Carries one end of a toy's leg axle and couples the output gear to it, but lets go when a child holds the legs. Distances along the axle from the mid-plane, mm.
- Axle: steel hexagon, 3 across flats; an E-clip at 19.3 stops this part from moving outward
- Gearbox: ABS seat of 7.1 bore, starting at 17.6
- Output gear: nylon, free on the axle, outer face at 16.3; a ring on that face from 3.8 to 5.3 radius is free for the coupling, and will be shaped to suit
- A spring presses the gear outward with 13 N, nearly 14 N when it backs off; the gear has 0.9 of room to do so
- Slip torque wanted: 85 to 105 N·mm, in either direction
- Greased, friction 0.15 to 0.25; up to 175 rpm
- 200,000 a year

A plain friction face would give at most 14 x 4.55 x 0.25 = 16 N·mm, far short of 85. Sloped teeth multiply it. With 45° flanks at a mean radius of 4.55 mm, 13.9 N slips at 13.9 x 4.55 x 1.35 = 85 N·mm with friction of 0.15, and at 105 with 0.25. The teeth slope on both sides, so it lets go either way.

Twelve teeth are about as many as fit: each is 1.8 mm wide at its foot, and the inner radius offers 2.0 mm. They are 0.6 mm high, which asks the gear to back off by 0.5 mm of its 0.9.

The flange is 11.2 mm across, and its back keeps 0.15 mm from the seat. The 6.9 mm journal turns in the seat, and a 3.05 mm hexagon bore takes the torque. Acetal slides well on both the ABS seat and the nylon gear, and moulding forms teeth and hexagon in one shot.

The part in CadQuery (millimetres):

```python
"""Ratchet bush."""

import math
import cadquery as cq

END_FLOAT = 0.15
LEAD_IN = 0.3
AXLE_FLATS = 3
CLIP_X = 19.3
HEXAGON_PLAY = 0.05
JOURNAL_D = 6.9
FLANGE_X = 16.4
SEAT_X = 17.6
RATCHET_TEETH, RATCHET_IN, RATCHET_OUT, RATCHET_HIGH, RATCHET_FLANK = 12, 3.8, 5.3, 0.6, 45  # the gear lifts 0.5 to slip, and has 0.9 of room with all end float taken up


def turned(points):
    """A solid of revolution from its half section: place along the axis, radius."""
    return cq.Workplane("XZ").polyline([(r, along) for along, r in points]).close().revolve(360, (0, 0), (0, 1))


def hexagon(flats, z0, z1):
    return cq.Workplane("XY", origin=(0, 0, z0)).polygon(6, 2 * flats / math.sqrt(3)).extrude(z1 - z0)


def ratchet_teeth(grow):
    """The ramps on the ratchet's flange; with grow, their notches in the output gear."""
    slope = math.tan(math.radians(RATCHET_FLANK))
    foot, land, tip = 0.3 + RATCHET_HIGH / slope, 0.3 - grow / slope, FLANGE_X - RATCHET_HIGH - grow
    ramp = (
        cq.Workplane("YZ", origin=(RATCHET_IN - grow, 0, 0))
        .polyline([(-foot, FLANGE_X), (foot, FLANGE_X), (land, tip), (-land, tip)])
        .close()
        .extrude(RATCHET_OUT - RATCHET_IN + 2 * grow)
    )
    return [ramp.rotate((0, 0, 0), (0, 0, 1), 360 * k / RATCHET_TEETH) for k in range(RATCHET_TEETH)]


def bush(flange_d, mouth):
    """Turns with the axle's hexagon in a seat of the gearbox. The hexagon has its lead-in at mouth."""
    r, shoulder = JOURNAL_D / 2, SEAT_X - END_FLOAT
    return (
        turned([(FLANGE_X, 0), (FLANGE_X, flange_d / 2), (shoulder, flange_d / 2 - 0.03), (shoulder, r), (CLIP_X - LEAD_IN, r), (CLIP_X, r - LEAD_IN), (CLIP_X, 0)])
        .cut(hexagon(AXLE_FLATS + HEXAGON_PLAY, FLANGE_X - 1, CLIP_X + 1))
        .cut(turned([(mouth - 0.1, 0), (mouth - 0.1, AXLE_FLATS / 2 + 0.5), (mouth + 0.5, AXLE_FLATS / 2 - 0.1), (mouth + 0.5, 0)]))
    )


result = bush(2 * RATCHET_OUT + 0.6, FLANGE_X)
for tooth in ratchet_teeth(0):
    result = result.union(tooth)
```
